Each drive wheel of a serving robot trails on a swinging carrier. This part holds the carrier's pivot on the robot's 5 mm steel chassis plate.

- The pivot axis lies level, across the robot, 17 mm above the plate.
- The pivot is a shoulder screw to ISO 7379: shoulder 12 mm in diameter and 40 long, thread M10 and 16 long.
- The carrier, with its bush flanges, is 36 mm wide on that shoulder and needs 0.2 mm of end play.
- The wheel pushes with up to 145 N fore and aft and 95 N up or down, 63 mm outboard of the face that the pivot enters.
- The wheel must come back to the same alignment after the part has been off.
- Room on the plate: 42 mm along the robot, 40 across.
- Indoors, near wet-mopped floors.
- 60 a year.

The wheel's force acts far outside the pivot, so the block has to resist twisting more than plain load. Fore and aft, 145 N acts 63 + 14 = 77 mm from the block's middle, and these 11.2 N m try to turn it on the plate. Two pressed 4 mm dowels, 18 mm apart, take that with about 620 N each and also bring the alignment back. Two M6 screws from below hold it down.

I saw it from steel flat bar, 28 x 34 x 28 mm, which gives the M10 thread and the pressed dowels a firm hold, and zinc plate it.

The shoulder has 40 - 36 - 0.2 = 3.8 mm left over. It sinks by that much into a 12.02 mm seat, which centres the screw and sets the end play when it is tightened home. Seat and thread are cut in one set-up, so that they share an axis. The M6 holes stand 11 mm either side of the middle, which leaves 3.5 mm of steel beside the M10 thread.

The model, in build123d:

```python
"""Pivot block. It stands on z = 0. The pivot screw's shoulder sinks into its +x face, 17 mm up."""

from build123d import *

THICK = 5


def pairs(*points):
    """Each point and its twin on the other side of x = 0."""
    return [(side * x, *rest) for x, *rest in points for side in (1, -1)]


CASTOR_HEIGHT = 66
CHASSIS_TOP = CASTOR_HEIGHT + THICK
PIVOT_Z = 88
CARRIER_BAR = (34, 28)
PIVOT = (12, 40)
PIVOT_THREAD = (10, 16)
PIVOT_PLAY = 0.2
BUSH_FLANGE = (20, 1)
BLOCK_SIZE, BLOCK_SCREWS, BLOCK_DOWELS = (28, 34, 28), [(0, 11), (0, -11)], pairs((9, 0))
BLOCK_PILOT = PIVOT[1] - CARRIER_BAR[0] - 2 * BUSH_FLANGE[1] - PIVOT_PLAY  # the screw's shoulder reaches so far into the pivot block
TAP_DEPTH = {4: 12, 6: 14}  # depth of full thread, by thread size
DOWEL = (4, 10)
UP, DOWN = (Align.CENTER, Align.CENTER, Align.MIN), (Align.CENTER, Align.CENTER, Align.MAX)


def facing(at, way):
    """The place of something whose z axis points that way."""
    return Plane(at, z_dir=way).location


def rods(diameter, length, places, way, mode=Mode.ADD):
    """Round bosses or bores that start at these places and run that way."""
    with Locations(*[facing(at, way) for at in places]):
        Cylinder(diameter / 2, length, align=UP, mode=mode)


def tap_drilled(thread, depth, places, way):
    """Blind tapped holes: the thread, and below it the tap drill's run-out."""
    core = {4: 3.3, 6: 5}[thread]
    rods(thread, depth, places, way, Mode.SUBTRACT)
    rods(core, depth + thread / 2, places, way, Mode.SUBTRACT)


def led_in(diameter, depth, places):
    """Flat-bottomed seats that sink into these places, each with a 0.5 mm lead-in."""
    with Locations(*places):
        Cylinder(diameter / 2, depth, align=DOWN, mode=Mode.SUBTRACT)
        Cone(diameter / 2, diameter / 2 + 0.5, 0.5, align=DOWN, mode=Mode.SUBTRACT)


face, axis = BLOCK_SIZE[0] / 2, PIVOT_Z - CHASSIS_TOP
with BuildPart() as block:
    Box(*BLOCK_SIZE, align=UP)
    led_in(PIVOT[0] + 0.02, BLOCK_PILOT, [facing((face, 0, axis), (1, 0, 0))])
    rods(PIVOT_THREAD[0], BLOCK_SIZE[0], [(face, 0, axis)], (-1, 0, 0), Mode.SUBTRACT)
    tap_drilled(6, TAP_DEPTH[6], BLOCK_SCREWS, (0, 0, 1))
    rods(DOWEL[0], DOWEL[1] / 2 + 2, BLOCK_DOWELS, (0, 0, 1), Mode.SUBTRACT)

result = block.part
```
